- Upper plate of a folding propeller's hub. It supports the top ends of the two blade pivots.
- Datum: rotor axis, underside of the plate.
- Pivots: 8 mm shoulder screws at ±25 mm, with 13 mm heads on top. The shoulder allows 4 mm for the plate.
- Below: a bridge 14 mm wide between the blades, with two M4 threads 10 mm either side of the axis, square to the line of the pivots.
- Round each pivot a wave spring, 25.6 × 21.4 mm, presses on a 30 mm washer 0.2 mm below the plate. It needs 1.4 mm of height.
- Each blade pulls outward with 5.2 kN at full speed. The blade is midway between this plate and the hub.
- Rain, constant vibration. 400 a year.

Each pivot is held above and below the blade, so the plate takes half the pull: 2.6 kN outward at both ends. It works as a tie between the pivots and must be strong yet light at speed: milled 7075-T6, anodised.

The outline is a 30 mm wide slot shape, 80 mm long, which just covers the washers. At 4 mm thick, the section through a pivot hole, less the spring groove, has 80 mm²: 2,600 / 80 = 33 MPa. The screw presses on the hole with 2,600 / (8 × 4) = 81 MPa. Both are far below the alloy's strength.

The spring needs 1.4 mm but has only 0.2 mm of gap. A ring groove 1.2 mm deep, 26 mm outside and 19 mm inside, gives the rest. Inside it the plate keeps its full 4 mm round the pivot, where the pressure is highest.

Two M4 clearance holes fix the plate to the bridge.

The part in build123d (millimetres):

```python
"""Hub plate."""

from build123d import *

CLEAR = {3: 3.4, 4: 4.5, 5: 5.5, 6: 6.6}
PIVOT_R = 25
PIVOT_D = 8
ROOT_R = 16
HUB_PLATE = 4
BRIDGE_SCREW = 10
ROOT_PLAY = 0.2
SPRING_HIGH = 1.4
SPRING_SEAT, SPRING_GROOVE = (26, 19), SPRING_HIGH - ROOT_PLAY
SIDES = (-1, 1)
UP = (Align.CENTER, Align.CENTER, Align.MIN)
CUT = Mode.SUBTRACT


def outline(corners, inset=0):
    """A sketch through corners (x, y) or (x, y, radius), moved inward by inset."""
    if sum(a[0] * b[1] - a[1] * b[0] for a, b in zip(corners, corners[1:] + corners[:1])) < 0:
        corners = corners[::-1]
    spots, moved = [Vector(c[:2]) for c in corners], []
    for before, here, after in zip(spots[-1:] + spots, spots, spots[1:] + spots[:1]):
        m, n = (Vector(0, 0, 1).cross(edge).normalized() for edge in (here - before, after - here))
        moved.append(here + (m + n) * (inset / (1 + m.dot(n))))
    with BuildSketch() as sketch:
        Polygon(*moved, align=None)
        for corner, spot in zip(corners, moved):
            if len(corner) > 2 and corner[2] > inset:
                fillet(sketch.vertices().sort_by_distance(spot)[0], corner[2] - inset)
    return sketch.sketch


def prism(sketch, axis, start, end, mode=Mode.ADD):
    """Extrudes a sketch along X (drawn in y, z), Y (drawn in x, z) or Z."""
    plane, along = {"X": (Plane.YZ, Vector(1, 0, 0)), "Y": (Plane.XZ, Vector(0, 1, 0)), "Z": (Plane.XY, Vector(0, 0, 1))}[axis]
    extrude(Pos(along * start) * (plane * sketch), end - start, dir=along, mode=mode)


def holes(d, spots, z0, z1, mode=CUT):
    with Locations(*[(x, y, z0) for x, y in spots]):
        Cylinder(d / 2, z1 - z0, align=UP, mode=mode)


def turned(profile, mode=Mode.ADD):
    """Revolves a profile of (radius, z) about Z."""
    revolve(Plane.XZ * outline(profile), Axis.Z, mode=mode)


def slot(a, b, width):
    with BuildSketch() as sketch:
        SlotCenterPoint(((a[0] + b[0]) / 2, (a[1] + b[1]) / 2), b, width)
    return sketch.sketch


def ring(outer, inner, height):
    with BuildPart() as piece:
        turned([(inner / 2, 0), (outer / 2, 0), (outer / 2, height), (inner / 2, height)])
    return piece.part


PIVOTS, BRIDGE_SCREWS = [(k * PIVOT_R, 0) for k in (1, -1)], [(0, k * BRIDGE_SCREW) for k in SIDES]

groove = ring(*SPRING_SEAT, SPRING_GROOVE)
with BuildPart() as plate:
    prism(slot(*PIVOTS, 2 * ROOT_R - 2), "Z", 0, HUB_PLATE)
    holes(PIVOT_D, PIVOTS, 0, HUB_PLATE)
    with Locations(*PIVOTS):
        add(groove, mode=CUT)
    holes(CLEAR[4], BRIDGE_SCREWS, 0, HUB_PLATE)

result = plate.part
```
